- Two of these form the sides, the corners and the back of a welded robot chassis, one on each side.
- Datum: chassis centre at floor level; x to the side, y to the rear.
- Below: floor plate, top at z 153. Above: deck, underside at z 461.
- Outer faces: side at x 305 from y −180 to 310; a 45° front corner running in to the front wall at y −280; a 45° rear corner to x 150, y 465; then straight to the other wall at x 0.
- Outrigger brackets are welded to the corners and the sides, from the floor plate up to z 408. Each outrigger's foot pushes up with 7 kN at 1,386 mm from the centre.
- Painted, indoors.
- 40 a year.

Four flat plates would need three more upright seams on each side, just where the outriggers pull. I bend one plate three times by 45° instead.

It is 10 mm S235, 308 mm high and about 980 mm long in the flat. The inside bend radius is 15 mm, one and a half times the thickness.

The wall has no holes and is the same at top and bottom. The left wall is therefore the right one turned upside down: one blank and one bending programme serve both.

Both long edges have a bevel of 6 mm × 45° on the outside. The deck's edge is flush with the wall's outer face and the deck goes on last, so this seam can be welded only from outside, and two square edges would leave it no room. With both edges bevelled, the wall can still be turned upside down. The floor plate's seam fills the lower bevel, flush where a bracket will stand.

A front bracket brings in about 7 kN × 1.04 m = 7.3 kNm. Over its height of 255 mm that is a push and pull of 29 kN. The lower force acts beside the floor plate's weld, the upper one 53 mm below the deck.

CAD program (build123d, mm):

```python
"""Side wall. Front corner, side, rear corner and half of the rear; the left one is the right one upside down.
Here z = 0 is at the wall's mid-height, 307 above the floor."""

from build123d import *

DECK_Z = 500
CHASSIS_HALF, CHASSIS_FRONT, CHASSIS_REAR = 305, -280, 465
FRONT_CORNER, REAR_CORNER = 100, 155
FLOOR_Z = 133
FLOOR_T = 20
DECK_T = 39
WALL_T = 10
WALL_R = 15
WALL_BEVEL = 6  # outside, on both long edges: the groove for the deck's weld, whichever way up the wall stands
WALL_Z, WALL_TOP = FLOOR_Z + FLOOR_T, DECK_Z - DECK_T
CHASSIS_SIDE = [(CHASSIS_HALF - FRONT_CORNER, CHASSIS_FRONT), (CHASSIS_HALF, CHASSIS_FRONT + FRONT_CORNER), (CHASSIS_HALF, CHASSIS_REAR - REAR_CORNER), (CHASSIS_HALF - REAR_CORNER, CHASSIS_REAR)]


def outline(points, on=Plane.XY):
    """A sketch from corners (x, y) or (x, y, radius)."""
    clockwise = sum((b[0] - a[0]) * (b[1] + a[1]) for a, b in zip(points, [*points[1:], points[0]])) > 0
    with BuildSketch(on) as sketch:
        Polygon(*[p[:2] for p in points[::-1 if clockwise else 1]], align=None)
        for x, y, radius in (p for p in points if len(p) > 2):
            fillet(sketch.vertices().sort_by_distance((x, y, 0))[0], radius)
    return sketch.sketch


def band(points, thickness, radius, on=Plane.XY):
    """The section of a bent strip whose outer face runs through points; the metal lies on their left."""
    p = [Vector(q) for q in points]
    ways = [(b - a).normalized() for a, b in zip(p, p[1:])]
    lefts = [Vector(-w.Y, w.X) for w in ways]
    inner = [q + (a + b) * (thickness / (1 + a.dot(b))) for q, a, b in zip(p, lefts[:1] + lefts, lefts + lefts[-1:])]
    radii = [(), *[(radius + thickness, radius) if a.cross(b).Z > 0 else (radius, radius + thickness) for a, b in zip(ways, ways[1:])], ()]
    return outline([(q.X, q.Y, *r[:1]) for q, r in zip(p, radii)] + [(q.X, q.Y, *r[1:]) for q, r in zip(inner, radii)][::-1], on)


SIDE_WALL = [(CHASSIS_SIDE[0][0] + 3, CHASSIS_FRONT + 3), *CHASSIS_SIDE[1:], (0, CHASSIS_REAR)]

with BuildPart() as wall:
    extrude(band(SIDE_WALL, WALL_T, WALL_R), (WALL_TOP - WALL_Z) / 2, both=True)
    chamfer(wall.edges().filter_by(Axis.Y).group_by(Axis.X)[-1], WALL_BEVEL)  # from the side's outer edges it runs on round the bends

result = wall.part
```
